A small motor turns a laser scanner by a round rubber belt 1.5 mm thick. Please design the driving pulley.

Heights count from the motor's mounting face. The shaft is 2 mm with a knurl and ends at 9.5 mm. The belt runs at 7 mm height, on a driven groove where its centre lies at radius 27 mm, 53.8 mm away. The motor does 1,800 rpm and the scanner needs 300. It takes 0.004 N·m at the scanner, 0.01 at most, so the belt pulls with no more than 0.4 N beyond its own tension.

It should run quietly for the robot's life without a screw or glue on the shaft, in a dusty but dry place. We need 50,000 a year.

A ratio of 1,800/300 = 6 puts the belt's centre at 27/6 = 4.5 mm radius here.

The belt lies in a 90° vee and touches only its flanks. The groove's flat floor stays just below it, so the belt wedges in and 0.4 N can't make it slip easily. The outside diameter of 10.6 mm makes the rims stand 0.8 mm above the belt's centre line, enough to keep it in.

Acetal is tough enough to be pressed on the knurl: the bore is 1.92 mm for the 2 mm shaft, with at least 2.7 mm of wall round it. A 0.3 mm chamfer at one end starts it straight. At 5 mm long, centred on the belt, the pulley ends flush with the shaft's tip.

It is injection moulded. The groove is an undercut all round, so two half slides form it.

CAD program (OpenSCAD, mm):

```openscad
// Lidar pulley. Pressed onto the knurl of the motor's shaft.
//
// z = 0 is the middle of the belt, 7 mm above the motor's mounting face; z counts away from the motor.

$fn = 96;

PULLEY_R = 4.5;
BELT_D = 1.5;

VEE_DEPTH = BELT_D / 2 * sqrt(2);
VEE_FLAT = 0.5;

PULLEY_D = 10.6;
PULLEY_L = 5;
MOTOR_SHAFT = 2;

// Profile of a 90 degree vee in which the round belt lies at radius r.
module belt_groove(r, z) {
    root = r - VEE_DEPTH;
    half = VEE_FLAT / 2;
    polygon([
        [root + half, z - half],
        [root + 2, z - 2],
        [root + 2, z + 2],
        [root + half, z + half]
    ]);
}

module pulley() {
    r = PULLEY_D / 2;
    half = PULLEY_L / 2;
    bore = MOTOR_SHAFT / 2 - 0.04;

    rotate_extrude()
        difference() {
            polygon([
                [bore, 0.3 - half],
                [bore + 0.3, -half],
                [r, -half],
                [r, half],
                [bore, half]
            ]);
            belt_groove(PULLEY_R, 0);
        }
}

pulley();
```
